Right-handed propeller for a ducted thruster that must push about equally both ways. Distances run along the shaft from the rotor's end face, positive toward the fixed tail cone.
- Rotor: 35 mm across and 27.1 long behind that face. The face has two M3 threads 19 mm apart and, at right angles on the same circle, two 5 mm holes that flush the motor.
- Duct: throat of 78 mm from −23.1 to −4.1.
- Fixed hubs of 40 mm at both ends: one begins at +4.9, the other ends at −29.1.
- Duty: 50 N of thrust at 3,500 rpm from 0.5 N m, in sea water.
- 80 wanted a year.

The flow fixes the pitch. In the ring between the 78 mm throat and the 40 mm hub, 50 N needs a jet of √(50 / (1025 x 0.00352)) = 3.7 m/s. A pitch of 76 mm at 58 turns a second gives 4.4 m/s, which leaves 16% for slip.

Three blades reach 76 mm, 1 mm clear of the throat. Their section is the same lens shape front and back, with 1 mm edges, so neither direction is favoured. They thin from about 3.1 mm at the hub to 1.8 at the tip. Root bending is about 17 N x 11 mm / 27 mm³ = 7 MPa, light work for PA12, and sintering makes the twisted blades without a mould.

The hub is a cup, 40 mm outside to match the fixed hubs, that slips over the rotor with 0.15 mm all round. Its 3 mm end takes two countersunk M3 screws and repeats the flushing holes. The cup's rim stops 1 mm short of the fixed hub.

CAD program (build123d, mm):

```python
"""Propeller right. z points toward the tail cone, and the rotor's end face lies at z = 12.1."""

import math
from functools import cache
from build123d import *

SIDES = (1, -1)
PRINT_GAP = 0.3
CLEAR = {2: 2.4, 2.5: 2.9, 3: 3.4, 4: 4.5, 5: 5.5}  # clearance holes
M3_SINK_D = 6.8
DUCT_L = 46
HUB_D = 40
PROP_D, PROP_PITCH, BLADES, BLADE_Z, BLADE_EDGE = 76, 76, 3, -1, 1  # about 50 N at 3500 rpm
BLADE_ROWS = [(18, 30, 3.4), (25, 38, 2.8), (32, 40, 2.2), (39, 32, 1.8)]  # radius, chord, thickness
STEM_TOP = 4
BUSH_T = 1
ROTOR_D = 35
END_PLAY = 0.1
BELL_Z = STEM_TOP + BUSH_T + END_PLAY
BELL_L, BELL_PCD, FLUSH_D = 7, 19, 5
CUP_Z = (-16, BELL_Z + BELL_L + 3)
LOW = (Align.CENTER, Align.CENTER, Align.MIN)
HIGH = (Align.CENTER, Align.CENTER, Align.MAX)
X = Vector(1, 0, 0)
Y = Vector(0, 1, 0)


def sink(d, depth):
    """A flat-bottomed hole, down from each current place."""
    Cylinder(d / 2, depth, align=HIGH, mode=Mode.SUBTRACT)


def clear_above(d, height):
    """Room for a screw's head and its driver, up from each current place."""
    Cylinder(d / 2, height, align=LOW, mode=Mode.SUBTRACT)


def countersunk(d, head, depth):
    """The seat of a countersunk screw whose top lies on each current place."""
    Cone(0, head / 2, head / 2, align=HIGH, mode=Mode.SUBTRACT)
    clear_above(head, 1)
    sink(CLEAR[d], depth)


BELL_SCREWS = [(s * BELL_PCD / 2, 0) for s in SIDES]
FLUSH_HOLES = [(0, s * BELL_PCD / 2) for s in SIDES]


@cache
def make_propeller_right():
    with BuildPart() as blade:
        for radius, chord, thick in BLADE_ROWS:
            lean = math.degrees(math.atan(PROP_PITCH / (2 * math.pi * radius)))
            with BuildSketch(Plane((radius * 0.8 if radius < HUB_D / 2 else radius, 0, BLADE_Z), x_dir=Y.rotate(Axis.X, lean), z_dir=X)):
                with BuildLine():
                    for s in SIDES:
                        ThreePointArc((s * chord / 2, s * BLADE_EDGE / 2), (0, s * thick / 2), (-s * chord / 2, s * BLADE_EDGE / 2))
                        Line((-s * chord / 2, s * BLADE_EDGE / 2), (-s * chord / 2, -s * BLADE_EDGE / 2))
                make_face()
        loft()
        Cylinder(PROP_D / 2, DUCT_L, mode=Mode.INTERSECT)
    with BuildPart() as prop:
        with Locations((0, 0, CUP_Z[0])):
            Cylinder(HUB_D / 2, CUP_Z[1] - CUP_Z[0], align=LOW)
        fillet(prop.edges().sort_by(Axis.Z)[-1], 1)
        with PolarLocations(0, BLADES, 30):
            add(blade.part)
        with Locations((0, 0, BELL_Z + BELL_L)):
            sink(ROTOR_D + PRINT_GAP, DUCT_L)
        with Locations(*[(x, y, CUP_Z[1]) for x, y in BELL_SCREWS]):
            countersunk(3, M3_SINK_D, 5)
        with Locations(*FLUSH_HOLES):
            Hole(FLUSH_D / 2)
    return prop.part


result = make_propeller_right()
```
